A welding torch is live at about 100 V, and the robot that carries it is earthed. This part joins the two and keeps them apart. Datum: the robot's tool face, z forward.

- Tool face, ISO 9409-1-80-6-M8: a recess 50 mm across and 6 mm deep, six M8 threads on an 80 mm circle, and an 8 mm dowel on the same circle that stands out 7 mm. A loose plastic cable liner has its collar in the recess, 37.6 mm across and 0.8 mm proud of the floor; the part must keep it from sliding out.
- In front comes a brass torch adapter, 104 mm across and 10 mm thick, with a pilot 57.9 mm across and 3 mm long. It must be centred and held at a fixed angle.
- The torch cable passes through the middle; its plug is 28 mm across.
- Torch and sensor weigh 2.2 kg and reach 483 mm from the tool face: 10 N m at most.
- No metal may bridge the part. Spatter and dust around it.
- 400 a year.

Two separate sets of fasteners, neither reaching through, decide this shape. I turn it from phenolic laminate, which insulates and still takes threads, and make the disc 20 mm thick.

Six M8 screws hold it to the robot. Their heads and washers sit in wells 12 mm deep, with 8 mm of laminate beneath, and end 2.4 mm below the front face, clear of the live brass. Four M5 threads at 46 mm radius hold the adapter. They lie midway between the wells, with over 11 mm of laminate between. Their screws go in 10 mm and stop 10 mm short of the tool face. At the worst turn of the tool, the weight loads one of these screws with 10,000 × √(1/92² + 1/159²) = 126 N.

A 49.9 mm spigot centres the part on the robot, and a 58 mm recess centres the adapter. The spigot is 5 mm long, so it ends 0.2 mm short of the liner's collar and keeps the liner in. The rear dowel hole and a 6 mm one in front are both blind and lie on opposite sides. The 30 mm bore lets the cable's plug pass.

The model, in FreeCAD:

```python
"""Insulating flange. z points forward, and the robot's tool face lies at z = 160."""

import math
import FreeCAD as App
import Part
from FreeCAD import Vector


def polar(radius, angle):
    return (radius * math.cos(math.radians(angle)), radius * math.sin(math.radians(angle)))


def circle_of(size, across, count, start=0):
    return size, [polar(across / 2, start + 360 * k / count) for k in range(count)]


PITCH = {3: 0.5, 4: 0.7, 5: 0.8, 6: 1, 8: 1.25, 10: 1.5, 12: 1.75, 14: 1.5, 16: 2, 20: 2.5}  # M14 is a fine thread, the others are coarse
TAP_DRILL = {3: 2.5, 4: 3.3, 5: 4.2, 6: 5, 8: 6.8, 10: 8.5, 12: 10.2, 14: 12.5, 16: 14, 20: 17.5}
CLEARANCE = {3: 3.4, 4: 4.5, 5: 5.5, 6: 6.6, 8: 9, 10: 11, 12: 13.5, 16: 17.5}
WASHER = {5: (5.3, 10, 1), 6: (6.4, 12, 1.6), 8: (8.4, 16, 1.6), 10: (10.5, 20, 2)}  # ISO 7089: bore, across, thick
DRILL_POINT = 140
FLANGE_FACE = 160
TORCH_WAY = 30
FLANGE_RECESS = (50, 6)
FLANGE_BOLTS = circle_of(8, 80, 6, 30)
FLANGE_DOWEL = (8.03, [(40, 0)])
ADAPTER_D = 104
INSULATOR_FRONT = 180
ADAPTER_PILOT = (58, 3)
ADAPTER_BOLTS = (5, [polar(46, a) for a in (60, 120, 240, 300)])
ADAPTER_DOWEL = circle_of(6, 92, 1, 180)
INSULATOR_RECESS = INSULATOR_FRONT - ADAPTER_PILOT[1] - 0.5
# (diameter, z), up the outside and back down the bore
INSULATOR = [
    (FLANGE_RECESS[0] - 1, FLANGE_FACE - 5),
    (FLANGE_RECESS[0] - 0.1, FLANGE_FACE - 4.5),
    (FLANGE_RECESS[0] - 0.1, FLANGE_FACE),
    (ADAPTER_D, FLANGE_FACE),
    (ADAPTER_D, INSULATOR_FRONT),
    (ADAPTER_PILOT[0] + 1, INSULATOR_FRONT),
    (ADAPTER_PILOT[0], INSULATOR_FRONT - 0.5),
    (ADAPTER_PILOT[0], INSULATOR_RECESS),
    (TORCH_WAY, INSULATOR_RECESS),
    (TORCH_WAY, FLANGE_FACE - 5),
]


def half_section(outline):
    """The face that is revolved about z."""
    points = [Vector(d / 2, 0, z) for d, z in outline]
    return Part.Face(Part.makePolygon(points + points[:1]))


def cylinder(d, start, end, at):
    return Part.makeCylinder(d / 2, abs(end - start), Vector(at[0], at[1], min(start, end)))


def drilled(bolts, top, floor, seat, well):
    """Clearance holes; seat: floor of the counterbore; well: its diameter."""
    size, points = bolts
    tools = []
    for at in points:
        tools += [cylinder(well, top, seat, at), cylinder(CLEARANCE[size], seat, floor, at)]
    return tools


def blind(bolts, top, floor, core, runout):
    """Holes to floor, with a core hole that runs on and ends in a drill point."""
    size, points = bolts
    way = math.copysign(1, floor - top)
    end = floor + way * runout
    tip = core / 2 / math.tan(math.radians(DRILL_POINT / 2))
    tools = []
    for at in points:
        tools += [
            cylinder(size, top, floor, at),
            cylinder(core, floor, end, at),
            Part.makeCone(core / 2, 0, tip, Vector(at[0], at[1], end), Vector(0, 0, way)),
        ]
    return tools


def tapped(bolts, top, floor):
    return blind(bolts, top, floor, TAP_DRILL[bolts[0]], 2 * PITCH[bolts[0]])


def reamed(bolts, top, floor):
    return blind(bolts, top, floor, round(bolts[0]) - 0.2, 2)


INSULATOR_HOLES = drilled(FLANGE_BOLTS, INSULATOR_FRONT, FLANGE_FACE, FLANGE_FACE + 8, WASHER[8][1] + 2)
INSULATOR_THREADS = tapped(ADAPTER_BOLTS, INSULATOR_FRONT, INSULATOR_FRONT - 12)
INSULATOR_DOWEL_HOLES = (reamed(FLANGE_DOWEL, FLANGE_FACE, FLANGE_FACE + 9)
                         + reamed(ADAPTER_DOWEL, INSULATOR_FRONT, INSULATOR_FRONT - 9))

body = half_section(INSULATOR).revolve(Vector(0, 0, 0), Vector(0, 0, 1), 360)
result = body.cut(INSULATOR_HOLES + INSULATOR_THREADS + INSULATOR_DOWEL_HOLES).removeSplitter()
Part.show(result)
```
